Four lines run through the hollow arms of a robot, and must not rub on the cast walls. At three places we want a holder for them, carried by a removable steel cover 1.9 mm thick.

Distances from the cover's seat: an air tube of 10 mm at 48, two signal cables of 8 mm at 66 and 84, a power cable of 11 mm at 102. The opposite wall is 142 mm away. The opening under the cover can be as small as 70 x 65 mm. Two M6 screws come through the cover, 20 mm apart.

The lines are already drawn in when the holder is fitted, so they can't be threaded through it. Light load, constant small movements, some grease. 900 a year.

Since the lines can't be threaded, each hole is open to one side. Its mouth is 1.5 mm narrower than the line, which snaps in and stays. That can be done outside the window, before the cover is closed.

Acetal is smooth against cable jackets, springs a little at the mouths and isn't harmed by grease. The outline is flat, so it is laser cut from 12 mm sheet. An injection mould for 900 pieces a year would take long to pay back.

The comb is 120 mm long and 36 wide, and passes the opening easily. The holes keep at least 8.5 mm between them. Two M6 threads, 16 mm deep, go into the foot's edge; the 12 mm thickness leaves 3 mm on either side of them.

CAD program (build123d, mm):

```python
"""Harness comb."""

import math
from build123d import *

PITCH = {3: 0.5, 4: 0.7, 5: 0.8, 6: 1.0, 8: 1.25, 10: 1.5, 12: 1.75, 16: 2.0, 20: 2.5, 24: 3.0}
HARNESS = {"power 1": (16, 0, -28), "power 2": (16, 22, -17), "power 3": (16, 22, 17), "power 4": (11, -6, -8), "gripper": (8, -8, 10), "air": (10, -26, 16),
           "encoder 1": (8, -20, -24), "encoder 2": (8, 19, 0), "encoder 3": (8, 5, 16), "encoder 4": (8, -28, -6)}  # diameter first; the other two numbers place the line elsewhere in the robot, and aren't used here
ARM_LINES = {"power 4": 102, "encoder 4": 84, "gripper": 66, "air": 48}  # from the cover
COMB_L = 120
COMB_W = 36
COMB_T = 12
COMB_SCREWS = (-10, 10)
COMB_THREAD = 16


def polar(radius, angle):
    return Vector(radius * math.cos(math.radians(angle)), radius * math.sin(math.radians(angle)))


def outline(nodes):
    """A face of lines and arcs round the nodes."""
    centres = [Vector(n[0], n[1]) for n in nodes]
    wraps = [n[2] if len(n) > 3 else 0 for n in nodes]
    lines = []
    for k, a in enumerate(centres):
        b, ra, rb = centres[(k + 1) % len(nodes)], wraps[k], wraps[(k + 1) % len(nodes)]
        heading = math.degrees(math.atan2((b - a).Y, (b - a).X) - math.asin((rb - ra) / (b - a).length))
        lines.append([a + polar(ra, heading - 90), b + polar(rb, heading - 90), heading])
    arcs = []
    for k, node in enumerate(nodes):
        before, after = lines[k - 1], lines[k]
        if node[2] and not wraps[k]:
            back = node[2] * math.tan(math.radians(abs((after[2] - before[2] + 180) % 360 - 180) / 2))
            before[1], after[0] = before[1] - polar(back, before[2]), after[0] + polar(back, after[2])
        arcs.append([Edge.make_tangent_arc(before[1], polar(1, before[2]), after[0])] if node[2] else [])
    return Face(Wire([edge for arc, line in zip(arcs, lines) for edge in (*arc, Edge.make_line(line[0], line[1]))]))


def turned(nodes):
    """A body of revolution about z; nodes are (radius, z) or (radius, z, corner)."""
    return Solid.revolve(Plane.XZ * outline([(*n, 0)[:3] for n in nodes]), 360, Axis.Z)


def tap_drill(d, pitch=None):
    return round(d - (pitch or PITCH[d]) + 0.01, 1)


def drill_depth(d, depth, pitch=None):
    return math.ceil(depth + 2 * (pitch or PITCH[d]))


def tapped(d, depth, pitch=None):
    """A thread of that depth, with its drilled hole and point below, down from each location."""
    core, deep = tap_drill(d, pitch) / 2, drill_depth(d, depth, pitch)
    add(turned([(0, -deep - 0.36 * core), (core, -deep), (core, -depth), (d / 2, -depth), (d / 2, 0), (0, 0)]), mode=Mode.SUBTRACT)


COMB_THREADS = [Pos(0, y, COMB_T / 2) * Rot(0, -90, 0) for y in COMB_SCREWS]


def comb_outline():
    """x rises from the cover; each line snaps through a narrower mouth into its hole."""
    with BuildSketch() as comb:
        add(outline([(0, -COMB_W / 2, 0), (COMB_L, -COMB_W / 2, 5), (COMB_L, COMB_W / 2, 5), (0, COMB_W / 2, 0)]))
        for name, x in ARM_LINES.items():
            with Locations((x, 0)):
                Circle(HARNESS[name][0] / 2, mode=Mode.SUBTRACT)
                Rectangle(HARNESS[name][0] - 1.5, COMB_W, align=(Align.CENTER, Align.MIN), mode=Mode.SUBTRACT)
    return comb.face()


with BuildPart() as comb:
    extrude(comb_outline(), COMB_T, dir=(0, 0, 1))
    with Locations(*COMB_THREADS):
        tapped(6, COMB_THREAD)

result = comb.part
```
